A welding carriage runs on vee rollers along an aluminium rail, and hot spatter lands on the rail's upper flank. This part must push the spatter off before a roller meets it, without rubbing on the rail. It mounts on the roller-side face of a steel guard, which has two M3 threads on its centre line, 12.5 and 19.5 mm below the carriage's underside. Measured from that line and underside, the 45° flank runs from 19 mm inboard and 17 mm down to 24 mm inboard and 12 mm down. A turning crank disc passes 3 mm in front of the guard's face, between 5 and 9 mm below the underside. Both left-hand and right-hand places occur, and 800 pieces are needed a year.

The job is a scraping edge held just off a sloping face. A flat blade does it, laser cut from 2 mm brass sheet, which leaves 1 mm to the crank disc. Spatter sticks poorly to brass, and a bent blade would mark the rail less than a steel one.

The working edge is cut at 45° and stands 0.3 mm above the flank, measured upright. It runs from 13 to 26 mm inboard, past both ends of the flank, so no strip is missed. The blade's top edge is 4 mm below the carriage.

Two 3.4 mm holes, 7 mm apart, stop it turning and let the gap be set. M3 button heads, 5.7 mm across, stand 1.65 mm out from the blade, but the upper one starts 0.65 mm below the crank disc. Being flat, the same blade turned over serves the other hand.

The model, in CadQuery:

```python
"""Wiper. A brass blade that pushes spatter off the rail's upper flank before a roller meets it.

It is drawn lying flat: X = 0 is the guard's centre line and -X is inboard; Y = 0 is the carriage's underside and +Y is up.
"""

import cadquery as cq

CLEAR = {3: 3.4, 4: 4.5, 5: 5.5, 6: 6.6}

RAIL_W = 100
RAIL_T = 12
RAIL_LAND = 2
MAGNET_H = 55
BRACKET_T = 15
RAIL_Z = MAGNET_H + BRACKET_T
VEE_Z = RAIL_Z + RAIL_T / 2
CHASSIS_Z = 94
GUARD_X = 69
WIPER_T, WIPER_GAP, WIPER_SCREWS_Z = 2, 0.3, (-19.5, -12.5)
WIPER_EDGE = [(x - GUARD_X, RAIL_W / 2 - x + VEE_Z + RAIL_LAND / 2 + WIPER_GAP - CHASSIS_Z) for x in (43, 56)]  # along the rail's upper flank
WIPER_CORNERS = [(*WIPER_EDGE[0], 1), (*WIPER_EDGE[1], 1), (5, WIPER_EDGE[1][1], 2), (5, -4, 2), (WIPER_EDGE[0][0], -4, 2)]

part = cq.Workplane("XY").polyline([(x, y) for x, y, _ in WIPER_CORNERS]).close().extrude(WIPER_T)
for x, y, r in WIPER_CORNERS:
    part = part.edges("|Z").edges(cq.selectors.NearestToPointSelector((x, y, WIPER_T / 2))).fillet(r)

result = (
    part.faces(">Z")
    .workplane(origin=(0, 0, WIPER_T))
    .pushPoints([(0, z) for z in WIPER_SCREWS_Z])
    .hole(CLEAR[3])
)
```
